This is a main lengthwise member of a hoverbike's two-level welded frame, used lower right and, turned over, upper left; it carries a motor of 190 N peak thrust near its front end, and all distances here run back from that motor's axis. On the side facing the other level it takes a 76 mm round motor plate, set by jig pins that slip through its 4.2 mm holes 28 mm before and behind the axis; 30 mm square frame tubes meet it at 440 (the first support), 750, 1,550 and 2,350 mm, and other members join its plain faces. Three 5.5 mm motor leads with plugs enter beside the plate and leave inboard just behind the first support, while 4.2 mm tapping screws hold panels on the outboard face at 539, 694, 797.5, 1,032.5, 1,267.5, 1,502.5, 1,597.5, 1,832.5, 2,067.5 and 2,302.5 mm, 7 mm off centre toward the motor side; four are needed a year, for dry halls.

The rail is a long cantilever ahead of its first support. The moment at that tube's face is 190 N × 425 mm = 81 N·m. In 30 × 30 × 3 mm tube of 6061-T6 that gives 30 MPa, well below the 110 MPa or so left beside a weld. A 2 mm wall would still hold, at 41 MPa, but would give the tapping screws barely one and a half threads.

It is sawn to 2,414 mm: 42 mm ahead of the motor axis and 7 mm past the last tube. The leads enter by a 36 × 22 mm slot in the motor-side wall, centred at 68 mm. They leave by an equal slot in the inboard wall at 488 mm, which starts 15 mm behind the support's rear face. Ten 3.3 mm panel pilots and two pin holes are drilled in one wall each.

The part in CadQuery (millimetres):

```python
"""Rail A. Lower right and upper left."""

import cadquery as cq

TUBE, TUBE_R = 30, 1
WALL = 3
HALF = TUBE / 2
PITCH = 800  # between the three side rows
FRONT_Y, NOSE_Y, TAIL_Y = 1550, 1110, -822  # front motors, front posts, rear ends of the rails
TIP = 42  # tube beyond a motor's axis
SLOT_L, SLOT_W = 36, 22  # ways for the phase leads
ENTRY_AT = 68  # slot beside each motor, from its axis
PIN_HOLE, PIN_HOLES = 4.2, [(-28, 0), (28, 0)]  # jig pins place and clock each motor plate on its tube for welding
RAIL_EXIT_AT = 488
PANEL_GAP = 2
PANEL_EDGE = 7
PANEL_SCREWS = [235 * (k - 1.5) for k in range(4)]
NOSE_L = NOSE_Y - PITCH - PANEL_GAP
NOSE_PANEL_Y = NOSE_Y + HALF - NOSE_L / 2
NOSE_SCREWS = (-115, 40)  # both behind the front motors' leads, so that no screw tip meets them
RAIL_SCREW_Y = [y + u for y in (PITCH / 2, -PITCH / 2) for u in PANEL_SCREWS] + [NOSE_PANEL_Y + u for u in NOSE_SCREWS]
PILOT = 3.3


def wall_plane(normal):
    """The outside of a tube's wall, with x along the tube."""
    return cq.Workplane(cq.Plane(cq.Vector(normal) * HALF, (1, 0, 0), normal))


outer = 1

screws = [(FRONT_Y - y, -outer * PANEL_EDGE) for y in RAIL_SCREW_Y]

result = (
    cq.Workplane("YZ", origin=(-TIP, 0, 0))
    .rect(TUBE, TUBE)
    .extrude(TIP + FRONT_Y - TAIL_Y)
    .edges("|X")
    .fillet(TUBE_R)
    .faces("<X")
    .workplane()
    .rect(TUBE - 2 * WALL, TUBE - 2 * WALL)
    .cutThruAll()
    .copyWorkplane(wall_plane((0, 0, 1)))
    .pushPoints([(ENTRY_AT, 0)])
    .slot2D(SLOT_L, SLOT_W)
    .cutBlind(-WALL)
    # In the wall under each motor plate.
    .copyWorkplane(wall_plane((0, 0, 1)))
    .pushPoints(PIN_HOLES)
    .circle(PIN_HOLE / 2)
    .cutBlind(-WALL)
    .copyWorkplane(wall_plane((0, -outer, 0)))
    .pushPoints([(RAIL_EXIT_AT, 0)])
    .slot2D(SLOT_L, SLOT_W)
    .cutBlind(-WALL)
    .copyWorkplane(wall_plane((0, outer, 0)))
    .pushPoints(screws)
    .circle(PILOT / 2)
    .cutBlind(-WALL)
)
```
